- Needed: 1,200,000 a year, so every gram and second counts.
- It ends a thin cross rod in a toy's rolling cage and joins it to the rim of a wheel. The rod is prepared beforehand; the wheel is then fitted by hand, six joints in turn.
- Datum: the inner face of the wheel's boss, about 3.6 mm across.
- Wheel side: a 2 mm hole, 2.8 mm long, with a 2.7 mm mouth that narrows over the first 0.5 mm. The space behind it is open.
- Rod side: a carbon rod, 1 mm in diameter, on the hole's axis, ending 0.9 mm short of the boss's face.
- The rod should stand square to the wheel.
- The floor passes 2 mm from the rod's axis.
- Load: allow 10 N of pull in a crash.

Pinching six joints home one after another calls for a snap, so the wheel side is a split barb, moulded in one piece with the rod's socket. PA6 is tough enough for prongs this small.

The prongs measure 2.02 mm in the 2 mm hole. That slight press, with a 3.2 mm collar against the boss, keeps the rod square. The barbs catch 0.3 mm on each side, 0.1 mm behind the hole. Where the slot has opened to about 0.9 mm the prongs have 1.5 mm² left, so 10 N gives 7 MPa.

The rod is glued into a blind bore, 1.1 mm wide and 3 mm deep, with a wider mouth. The 0.05 mm gap all round is for adhesive, and 10 N over π × 1 × 3 = 9.4 mm² is about 1 MPa. The floor of the bore sets the rod's depth.

The collar's 1.6 mm radius stays inside the 2 mm to the floor. Both ends of a rod take the same piece, so one mould serves them all.

CAD program (CadQuery, mm):

```python
"""Rod fitting. Its collar bears on z = 0."""

import cadquery as cq

SIDES = (1, -1)
RIM_T = 1.2
RIM_Z = 24.2
BOSS_Z = 22.6
SNAP_HOLE_D = 2
SNAP_LEAD_IN = 0.5
BARB_CATCH, BARB_POINT, BARB_LAND, BARB_L, BARB_FLAT = 0.3, 0.2, 0.35, 1.6, 0.1
BARB_SLOT, BARB_SLOT_TIP = 0.7, 1  # the slot opens toward the tips, which close furthest
SHANK_GRIP, SNAP_PLAY = 0.02, 0.1  # a fitting's prongs press in their boss, so that the rod stands square
ROD_D, ROD_L = 1, 43.4
SOCKET_D, SOCKET_L, COLLAR_D, COLLAR_T = 2.4, 3.1, 3.2, 0.8
GLUE_PLAY = 0.1


def turned(profile):
    """A solid of revolution about z from (radius, z) corners."""
    return cq.Workplane("XZ").polyline(profile).close().revolve(360, (0, 0), (0, 1))


def split_barb(shank_d, hole_d, reach, head_l, solid_l=0):
    """Two prongs that rise from z = 0 and catch at reach, behind a hole. Pressed together, their heads lie within the shank's circle."""
    r, step = shank_d / 2, (hole_d - shank_d) / 2 + BARB_CATCH
    tip, root = reach + head_l, BARB_SLOT / 2
    head = turned([(0, reach), (r, reach), (r, reach + BARB_LAND), (r - step - BARB_POINT, tip), (0, tip)])
    barb = cq.Workplane("XY").circle(r).extrude(reach)
    for side in SIDES:
        barb = barb.union(head.translate((side * step, 0, 0)))
    flats = cq.Workplane("XY").rect(2 * shank_d, shank_d - 2 * BARB_FLAT).extrude(tip)
    slot = (
        cq.Workplane("XZ")
        .moveTo(-root, solid_l + root)
        .threePointArc((0, solid_l), (root, solid_l + root))
        .lineTo(BARB_SLOT_TIP / 2, tip)
        .lineTo(-BARB_SLOT_TIP / 2, tip)
        .close()
        .extrude(shank_d, both=True)
    )
    return barb.intersect(flats).cut(slot)


ROD_BORE_END = ROD_L / 2 - BOSS_Z


def blind_bore(d, mouth_d, mouth, end):
    return turned([(0, mouth), (mouth_d / 2, mouth), (d / 2, mouth + SNAP_LEAD_IN), (d / 2, end), (0, end)])


def rod_bore():
    return blind_bore(ROD_D + GLUE_PLAY, ROD_D + 3 * GLUE_PLAY, -COLLAR_T - SOCKET_L, ROD_BORE_END)


fitting = (
    cq.Workplane("XY")
    .circle(COLLAR_D / 2)
    .extrude(-COLLAR_T)
    .union(cq.Workplane("XY").circle(SOCKET_D / 2).extrude(-COLLAR_T - SOCKET_L))
    .faces("<Z")
    .edges()
    .fillet(0.25)
    .cut(rod_bore())
    .union(split_barb(SNAP_HOLE_D + SHANK_GRIP, SNAP_HOLE_D, RIM_Z + RIM_T - BOSS_Z + SNAP_PLAY, BARB_L))
)

result = fitting
```
